Acid fumes would attack the steel screws under a chemical valve, so each screw needs a cover that a fitter can pick out and push back at service. The screw's head is 5.5 mm in diameter and 3 mm high, and sits in the middle of a round plastic well 7.3 mm wide, its outer face 0.7 mm inside the mouth. Disc springs behind the head must stay free to move, and nothing may stand out of the well. At four to a valve, the need is 20,000 a year, for up to 90 °C.

The cover has to seal, hold itself in and come out again, which suits a rubber thimble. FKM stands acid fumes and heat, and is pressed in a shut mould.

Its end is 0.7 mm thick and fills the space between the head and the well's mouth, so it finishes flush. The skirt fits over the head and is 3.2 mm high overall, which keeps it 0.5 mm short of the disc springs.

A bead 7.7 mm across runs round the skirt. There the rubber is 1.1 mm thick in a gap of 0.9 mm, so it is squeezed 18%, which both seals and grips. The bead slopes on both sides, so the cap pushes in and picks out, and also strips from its mould without a slide. The mould parts at the outer face, so no flash lies on the bead.

CAD program (OpenSCAD, mm):

```openscad
// Screw cap. A rubber thimble that keeps fumes from a screw and its springs; its bead is squeezed 18% between head and well.

$fn = 96;

head_d = 5.5;
well_d = 7.3;
cap_h = 3.2;
cap_t = 0.7;
bead_d = 7.7;
bead_z = 1.7;
bead_ramp = 0.9;
lead_in = 0.3;  // taken off the skirt's radius at its open end, which enters the well first

// A solid of revolution about Z from [diameter, z] points.
module turned(points) {
    rotate_extrude()
        polygon([for (p = points) [p[0] / 2, p[1]]]);
}

turned([
    [0, 0],
    [well_d, 0],
    [well_d, bead_z - bead_ramp],
    [bead_d, bead_z],
    [well_d, bead_z + bead_ramp],
    [well_d - 2 * lead_in, cap_h],
    [head_d, cap_h],
    [head_d, cap_t],
    [0, cap_t]
]);
```
